A small double-acting air cylinder drives a square steel bar. This part turns the air pressure into thrust and passes it to the bar. Positions are in mm rearward from the bar's rear face, with the bar fully out.

- Bar: 10-32 hole, threaded to 11.3 deep, opened to 4.9 over the first 3.0. The joint must stay shut under a 2,000 N pull and be tightened from the cylinder's rear.
- Lip seal for a 1/4 in rod: 15.6 to 18.8.
- Bushing: 6.5 bore, 19.2 to 27.8. Its end is the front stop.
- Cylinder: 12.0 bore. A flat cap at 51.3 is the rear stop.
- A soft ring, 10.6 x 6.0 x 3.6, must stay on each side of the piston. Each is squeezed by 0.1 at its stop.
- Piston seal: O-ring 9 x 1.5.
- Stroke: 12.55. Pressure: up to 10 bar.
- 2,000 a year.

Piston and rod are turned as one piece from 42CrMo4, so air has no joint to leak through. The 6.35 mm rod is ground for its lip seal, and everything but the stud is hard chromed.

The stops and the stroke leave room for a piston 4.0 mm long. At 11.7 mm across it stays off the bore. Its groove, 9.5 mm at the root, squeezes the O-ring by 0.25 mm.

In front of the piston, an undercut 6.0 mm across and 3.6 mm wide is both run-out for the grinding wheel and seat for the front ring. Behind it, a stub with a 7.0 mm barb holds the rear ring.

A 4.0 mm hexagon socket in the stub takes a 5/32 in key. At 3 N·m the stud pulls about 3 / (0.18 × 0.004826) = 3.5 kN, more than the 2,000 N load. Its waist, 3.8 mm across with 0.5 mm radii, then carries about 310 MPa.

The part in build123d (millimetres):

```python
"""Piston and rod. One piece, so that no hole passes the piston's seal. Along Z, the end of the stud on z = 0 and the bar's rear face at z = 10. LENGTH, BAR_END and the names in _X count from the front of the cylinder's body, which puts that face at 24.88."""

from math import radians, tan
from build123d import *

LENGTH = 76.2
EDGE = 0.2  # break on outside edges and hole mouths
LEAD = 0.3  # lead-in on pockets, spigots and shaft ends
UNF_10_32 = (4.826, 0.794, 4.05)
POINT = 140  # drill point
STROKE = 12.55
CAM, CAM_ANGLE = 1.2, 30  # ramps round the rear end of the square bar: their depth, and their angle to its axis
CAM_SLOPE = tan(radians(CAM_ANGLE))
STUD_L, STUD_LEAD = 10.0, 0.6
WAIST_D, WAIST_L, WAIST_R, WAIST_ANGLE = 3.8, 3.0, 0.5, 25  # rounded relief between thread and shoulder
DRIVE_AF, DRIVE_DEPTH, DRIVE_PILOT, PILOT_DEPTH = 4.0, 3.5, 4.1, 4.1  # socket for a 5/32 in key in the piston
PIN_X = 25.5
PIN_W = 5.0
SLIP = 0.2  # free travel of the bar before its ramps meet a locking pin beside it; pin, slip and ramps serve here only to place the bar's rear face, BAR_END
BAR_END = PIN_X - PIN_W / 2 - SLIP + CAM / CAM_SLOPE
PISTON_D, PISTON_L = 11.7, 4.0  # the square bar's guide and the bushing carry the side load, and the piston stays clear of the bore
STUB_L, STUB_NECK, STUB_BARB = 2.3, 1.5, 7.0  # barbed stub behind the piston, as thick as the rod; it keeps the rear shock pad, and is the stop if that wears out
GROOVE_D, GROOVE_W = 9.5, 2.0
PAD_T = 3.6
PAD_SQUEEZE = 0.1  # with the rod at its end at full pressure
PISTON_X = LENGTH - PAD_T + PAD_SQUEEZE - STROKE - PISTON_L
STUD_X = BAR_END - STUD_L
ROD_D, ROD_L = 6.35, PISTON_X - STUD_X
SHOULDER_D, ROD_LEAD = 6.0, 0.8  # the taper behind the shoulder passes the rod seal
UNDERCUT_D, UNDERCUT_W, CENTRE_D = 6.0, PAD_T, 1.8  # run-out for the grinding wheel, in which the front pad sits, and centre hole


def point_length(d):
    return d / 2 / tan(radians(POINT / 2))


def turned(outline):
    """A solid of revolution about Z from (radius, z) corners."""
    with BuildPart(mode=Mode.PRIVATE) as solid:
        with BuildSketch(Plane.XZ):
            Polygon(*outline, align=None)
        revolve(axis=Axis.Z)
    return solid.part


def drilled(d, depth, mouth=EDGE):
    """The room of a blind hole with a chamfered mouth, down from z = 0."""
    return turned([(0, 0), (0, -depth - point_length(d)), (d / 2, -depth), (d / 2, -mouth), (d / 2 + mouth, 0)])


r, stud, waist, undercut, piston = ROD_D / 2, UNF_10_32[0] / 2, WAIST_D / 2, UNDERCUT_D / 2, PISTON_D / 2
rear, run_out = ROD_L + PISTON_L, (stud - waist) / tan(radians(WAIST_ANGLE))
with BuildPart() as rod:
    with BuildSketch(Plane.XZ) as half:
        Polygon((0, CENTRE_D / 2 / tan(radians(30))), (CENTRE_D / 2, 0), (stud - STUD_LEAD, 0), (stud, STUD_LEAD),
                (stud, STUD_L - WAIST_L - run_out), (waist, STUD_L - WAIST_L), (waist, STUD_L), (SHOULDER_D / 2, STUD_L),
                (r, STUD_L + ROD_LEAD), (r, ROD_L - UNDERCUT_W), (undercut, ROD_L - UNDERCUT_W), (undercut, ROD_L),
                (piston - LEAD, ROD_L), (piston, ROD_L + LEAD), (piston, rear - LEAD), (piston - LEAD, rear),
                (r, rear), (r, rear + STUB_NECK), (STUB_BARB / 2, rear + STUB_NECK), (r, rear + STUB_L), (0, rear + STUB_L), align=None)
        fillet([v for v in half.vertices() if abs(v.X - waist) < 1e-3], WAIST_R)
    revolve(axis=Axis.Z)
    # Seal groove
    with BuildSketch(Plane.XY.offset(ROD_L + PISTON_L / 2)):
        Circle(piston)
        Circle(GROOVE_D / 2, mode=Mode.SUBTRACT)
    extrude(amount=GROOVE_W / 2, both=True, mode=Mode.SUBTRACT)
    # Key socket
    with Locations((0, 0, rear + STUB_L)):
        add(drilled(DRIVE_PILOT, PILOT_DEPTH, LEAD), mode=Mode.SUBTRACT)
    with BuildSketch(Plane.XY.offset(rear + STUB_L)):
        RegularPolygon(DRIVE_AF / 2, 6, major_radius=False)
    extrude(amount=-DRIVE_DEPTH, mode=Mode.SUBTRACT)

result = rod.part
```
